Cameras of up to 3 kg hang under the nose of an unmanned aircraft from a part that isolates them from engine vibration. Above it are four rubber mounts with tapped M3 holes, on a 76 mm square. Below it is the camera's 85 mm flange, 2 thick, held by four M3 × 6 screws on a 78 mm circle; these lie on the diagonals of the same square. The camera's cable comes down the middle through a 56 mm opening in the deck above. In flight the payload pulls with up to 2.5 g. A fixed frame stands 48 mm behind the centre, and the part must be free to sway. It sits inside the nose, and cameras go in through an 89 mm opening below. Make 120 a year.

At 2.5 g the payload pulls with 74 N, about 18 N on each screw. Strength is easy; what counts is a stiff, light plate with reliable threads. It is 4 mm 6061-T6, laser-cut, tapped and anodised.

The thickness comes from the thread. A 6 mm screw through a 2 mm flange leaves 4 mm, and the plate uses all of it. Cameras can then be changed from below without nuts.

The plate is 90 mm square. That leaves 5.3 mm of metal outside the 3.4 mm holes for the rubber mounts, and 3 mm of sway before the frame behind. The mounts' screws stand outside the camera's flange, so their heads don't touch it.

A 56 mm hole in the middle matches the deck's opening for the cable and saves mass. Between it and the tapped holes 9.5 mm remains.

CAD program (build123d, mm):

```python
"""Payload plate."""

import math
from build123d import *

DAMPER = 38
CAMERA_BOLT = 39
PAYLOAD_T = 4
CUT = Mode.SUBTRACT


def holes(d, points):
    with Locations(*points):
        Circle(d / 2, mode=CUT)


def plate(sketch, thickness):
    """A flat piece, half of it on each side of z = 0."""
    with BuildPart() as part:
        extrude(sketch.sketch, amount=thickness / 2, both=True)
    return part.part


def ring_of(count, radius, start=0):
    return [(radius * math.cos(a), radius * math.sin(a)) for a in (math.radians(start + 360 * k / count) for k in range(count))]


def corners(x, y, at=(0, 0)):
    return [(at[0] + a * x, at[1] + b * y) for a in (1, -1) for b in (1, -1)]


with BuildSketch() as sketch:
    RectangleRounded(2 * DAMPER + 14, 2 * DAMPER + 14, 7)
    holes(3.4, corners(DAMPER, DAMPER))
    holes(3, ring_of(4, CAMERA_BOLT, 45))  # tapped M3
    holes(56, [(0, 0)])

result = plate(sketch, PAYLOAD_T)
```
